This rod carries the push and pull of a crank at a robot's shoulder up to its elbow, over 650 mm between pin centres. The force reaches 26 kN either way at peak and 9.6 kN in steady work. Datum is the lower bearing's centre, x toward the upper one. The lower needle bearing is 55 mm outside and 21 wide, greased through its outer ring; the upper roller bearing is 47 outside and 30 wide, its middle 5 mm nearer the arm. The crank's web lies 15 mm from the datum plane on one side and the arm 16 mm on the other; at the upper end, the elbow's face is 24 mm away on the arm's side. At the ends of travel, a hub of 60 mm radius comes to x = 122, z = 57, and an ear of 50 mm radius to x = 533, z = 67. 500 a year.

A straight bar 40 mm wide would reach z = 20, but the hub comes down to z = -3. The rod therefore bows away to negative z and clears the hub by about 11 mm.

Bowing adds bending. The narrowest section is about 40 × 26 mm, with its middle 52 mm off the line of force. At 26 kN that makes 195 MPa of bending and 25 direct, about 220 MPa; steady work gives about 80. Ductile iron bears this, and sand casting gives the curve and both eyes in one piece.

The body is 26 mm thick, leaving 2 mm to the crank and 3 mm to the arm. The upper eye grows to 35 mm toward the elbow to hold its wider bearing.

Both seats are bored from the same face in one clamping, which keeps them parallel. Each ends in a thin lip that stops the outer ring. An M6 hole in the lower eye takes a grease nipple.

The model, in FreeCAD:

```python
"""Link. The lower bearing's centre, which is the datum, lies at y = -72; +y looks toward the arm."""

import math
import FreeCAD as App
import Part
from FreeCAD import Vector


class Hub(tuple):
    """A circle (u, v, r) that an outline wraps round."""


DRAFT = 1.2
LEAD_IN = 0.6
N7, P7 = 0.02, 0.036  # off the seat of the link's upper bearing, and off that of its lower one
ARM_L = 650
PIN_BEARING = (25, 47, 30)
JOURNAL_BEARING = (35, 55, 21)
LINK_PARTING, LINK_HALF, LINK_EYES, LINK_EYE_FACE = -72, 13, (37, 30), -50
LINK_FACE = LINK_PARTING - LINK_HALF
LINK = [Hub((0, 0, LINK_EYES[0])), (105, -15, 250), (195, -35, 350), (420, -19, 1500), (530, -5, 500), Hub((ARM_L, 0, LINK_EYES[1])),
        (450, -59, 1200), (330, -71, 1200), (185, -73, 400)]
LINK_TOOLING = [(50, -14), (100, -33), (600, -5)]  # clamping holes
X, Y, Z = Vector(1, 0, 0), Vector(0, 1, 0), Vector(0, 0, 1)


def rotated(v, angle):
    return App.Rotation(Z, angle).multVec(v)


def corners(outline, inset=0.0):
    """Start, middle and end of the arc at each corner and hub, anticlockwise."""
    if sum(a[0] * b[1] - a[1] * b[0] for a, b in zip(outline, outline[1:] + outline[:1])) < 0:
        outline = outline[::-1]
    normals, arcs = [], []
    for a, b in zip(outline, outline[1:] + outline[:1]):
        run = Vector(b[0] - a[0], b[1] - a[1], 0)
        step = a[2] * isinstance(a, Hub) - b[2] * isinstance(b, Hub)
        angle = -math.degrees(math.acos(step / run.Length))
        normals.append(rotated(run.normalize(), angle))
    for node, before, after in zip(outline, normals[-1:] + normals, normals):
        centre, r = Vector(node[0], node[1], 0), node[2]
        turn = math.degrees(math.atan2(before.cross(after).z, before.dot(after)))
        if isinstance(node, Hub):
            turn %= 360
        else:
            r = math.copysign(r, turn)
            centre = centre - (before + after) * (r / (1 + before.dot(after)))
        arcs.append([centre + n * (r - inset) for n in (before, rotated(before, turn / 2), after)])
    return arcs


def profile(outline, level, inset=0.0):
    """The wire of an outline in the plane y = level."""
    arcs = [[Vector(p.x, level, p.y) for p in arc] for arc in corners(outline, inset)]
    edges = []
    for arc, following in zip(arcs, arcs[1:] + arcs[:1]):
        if (arc[0] - arc[2]).Length > 1e-6:
            edges.append(Part.Arc(*arc).toShape())
        if (arc[2] - following[0]).Length > 1e-6:
            edges.append(Part.LineSegment(arc[2], following[0]).toShape())
    return Part.Wire(edges)


def round_rim(shape, level, edge):
    """Rounds the edges that lie in the plane y = level."""
    return shape.makeFillet(edge, [e for e in shape.Edges if abs(e.CenterOfMass.y - level) < 1e-3])


def boss(outline, start, end, edge):
    """An outline raised from one level to another, with draft and a rounded rim."""
    inset = abs(end - start) * math.tan(math.radians(DRAFT))
    raised = Part.makeLoft([profile(outline, start), profile(outline, end, inset)], True, True)
    return round_rim(raised, end, edge)


def seat(x, d, depth):
    """A bearing's bore with a lead-in, from the link's face."""
    r = d / 2
    points = [
        Vector(x, LINK_FACE, 0),
        Vector(x + r + LEAD_IN, LINK_FACE, 0),
        Vector(x + r, LINK_FACE + LEAD_IN, 0),
        Vector(x + r, LINK_FACE + depth, 0),
        Vector(x, LINK_FACE + depth, 0),
    ]
    return Part.Face(Part.makePolygon(points + points[:1])).revolve(Vector(x, 0, 0), Y, 360)


# a side outline with draft both ways from the parting plane
lower = boss(LINK, LINK_PARTING, LINK_FACE, 3)
upper = boss(LINK, LINK_PARTING, LINK_PARTING + LINK_HALF, 3)
skin = lower.fuse(upper).removeSplitter()

# the raised eye of the upper bearing
eye_h = LINK_EYE_FACE - LINK_PARTING
eye_r = LINK_EYES[1] - 1
eye = Part.makeCone(eye_r, eye_r - eye_h * math.tan(math.radians(DRAFT)), eye_h, Vector(ARM_L, LINK_PARTING, 0), Y)
skin = skin.fuse(round_rim(eye, LINK_EYE_FACE, 2)).removeSplitter()

# grease nipple, its seam clear of the parting line
nipple = Part.makeCylinder(3, 11, Vector(-LINK_EYES[0] - 1, LINK_PARTING, 0), X)
nipple.rotate(Vector(0, LINK_PARTING, 0), X, 45)

cuts = [Part.makeCylinder(2.5, 2 * LINK_HALF + 2, Vector(x, LINK_FACE - 1, z), Y) for x, z in LINK_TOOLING]
cuts += [
    Part.makeCylinder(25, 5, Vector(0, LINK_PARTING + LINK_HALF - 4, 0), Y),
    Part.makeCylinder(20, 5, Vector(ARM_L, LINK_EYE_FACE - 4, 0), Y),
    seat(0, JOURNAL_BEARING[1] - P7, 23),
    seat(ARM_L, PIN_BEARING[1] - N7, 32.5),
    nipple,
]

result = skin
for cut in cuts:
    result = result.cut(cut)
result = result.removeSplitter()
Part.show(result)
```
